A cloth deck is held at its edge by a bead: a loose core inside a sewn sleeve. We need that core for the long sides.

The bead slides lengthwise into a rail 1006 mm long, whose round channel is 8 mm in diameter. The cloth, 0.8 mm thick, wraps the core and leaves through a 3 mm slot along the channel. Corner fittings close the channel flush with both ends of the rail, and must never press on the core. Under the heaviest dog the cloth pulls with up to about 2.5 N/mm, which the slot's two lips resist. The bead should be at least twice as thick as the slot is wide.

Water gets in. Two go into each bed, so 40,000 a year.

A plain round rod is enough, since the lips support it wherever the cloth pulls on it. With 0.8 mm of cloth on each side, a 5 mm rod makes a 6.6 mm bead. That is 2.2 times the slot, and leaves 0.7 mm all round in the channel for sliding it in. A 4 mm rod would make only 5.6 mm, under the required ratio.

Rigid PVC does not rust or swell in water, and the load on it is light. It is sawn from stock round, with no other work.

The length is 1003 mm, 1.5 mm short of the rail at each end, so that the corner fittings close without touching it, and don't press on it in the sun either. PVC grows by about 0.07 mm per metre and degree, the aluminium rail by 0.023 mm, so a bed that warms from 20 to 60 °C needs 1.9 mm of play in all, and has 3 mm. That also leaves room for a sawing tolerance of ±0.5 mm. With only 0.4 mm at each end, the play would be gone after warming by about 17 °C. The sleeve ends 18 mm inside the rail, so the rod still fills it.

CAD program (CadQuery, mm):

```python
"""Long rod."""

import cadquery as cq

LENGTH = 1070
CORNER_W = 32
STOP = 16
ROD_D, ROD_END_PLAY = 5, 1.5  # the corners shut each rod in, and in the sun it outgrows the rail
SPAN_X = LENGTH - CORNER_W
span = SPAN_X

# fills a sleeve, so that it cannot pass the slot
result = (
    cq.Workplane("YZ")
    .circle(ROD_D / 2)
    .extrude(span / 2 - STOP - ROD_END_PLAY, both=True)
)
```
